- One hand lifts a whole boat by this part: 90 N, wet, many times a day.
- It stands across a plastic deckhouse whose floor has an opening 155 mm wide in the middle. Its feet meet the floor 104 mm to each side of the centreline.
- M6 screws come up through the floor at those two points and enter by 11 to 12 mm.
- A soft sleeve, 92 mm long and 30 mm across outside, goes round the middle. Fingers must pass under it.
- Room above the floor: 100 mm.
- Salt water and sun.
- 200 needed a year.

A round bar bent into a bridge gives feet and grip in one piece. I use 14 mm aluminium 6061-T4, since this temper still bends cold, if not too tightly.

As a simple beam over 208 mm, 90 N gives 4.7 N m, or 17 MPa in the bar. The diameter is set by the feet instead: an M6 thread leaves 4 mm of wall round it.

The top's centreline is 69 mm above the floor, so 54 mm stays under the sleeve at its lowest, and the opening below adds depth for the fingers. Bends of 50 mm radius leave 108 mm of straight bar for the sleeve. They also leave 19 mm of straight leg, so the 16 mm deep threads end before the bend. The sleeve has to pass a bend as it goes on, so it must be soft.

The radius is set by what the bar can take. At 24 mm radius its outer skin would stretch by 7/24, or 29%, while 6061-T4 breaks at about 22%, and a poor bar at 16%, so it would be likely to crack there. At 50 mm the skin stretches by 7/50, or 14%. The wider bends need the top's centreline at 69 mm to keep the 19 mm of straight leg. The sleeve's top then lies 84 mm above the floor, within the 100 mm of room.

The model, in FreeCAD:

```python
"""Handle."""

import math

import FreeCAD as App
import Part
from FreeCAD import Vector

HANDLE_SPAN = 208
HANDLE_H = 69
HANDLE_D = 14
HANDLE_R = 50  # stretches the bar's outer skin by 14% as it bends
TAP_DEPTH = 16

half = HANDLE_SPAN / 2
bend_y = half - HANDLE_R
bend_z = HANDLE_H - HANDLE_R
mid = HANDLE_R * math.sqrt(0.5)

left_bottom = Vector(0, -half, 0)
left_bend = Vector(0, -half, bend_z)
left_top = Vector(0, -bend_y, HANDLE_H)
right_top = Vector(0, bend_y, HANDLE_H)
right_bend = Vector(0, half, bend_z)
right_bottom = Vector(0, half, 0)

path = Part.Wire([
    Part.LineSegment(left_bottom, left_bend).toShape(),
    Part.Arc(left_bend, Vector(0, -bend_y - mid, bend_z + mid), left_top).toShape(),
    Part.LineSegment(left_top, right_top).toShape(),
    Part.Arc(right_top, Vector(0, bend_y + mid, bend_z + mid), right_bend).toShape(),
    Part.LineSegment(right_bend, right_bottom).toShape(),
])
profile = Part.Wire([Part.makeCircle(HANDLE_D / 2, left_bottom)])
handle = path.makePipeShell([profile], True, False)

for end in (left_bottom, right_bottom):
    handle = handle.cut(Part.makeCylinder(3, TAP_DEPTH, end))

result = handle
Part.show(result)
```
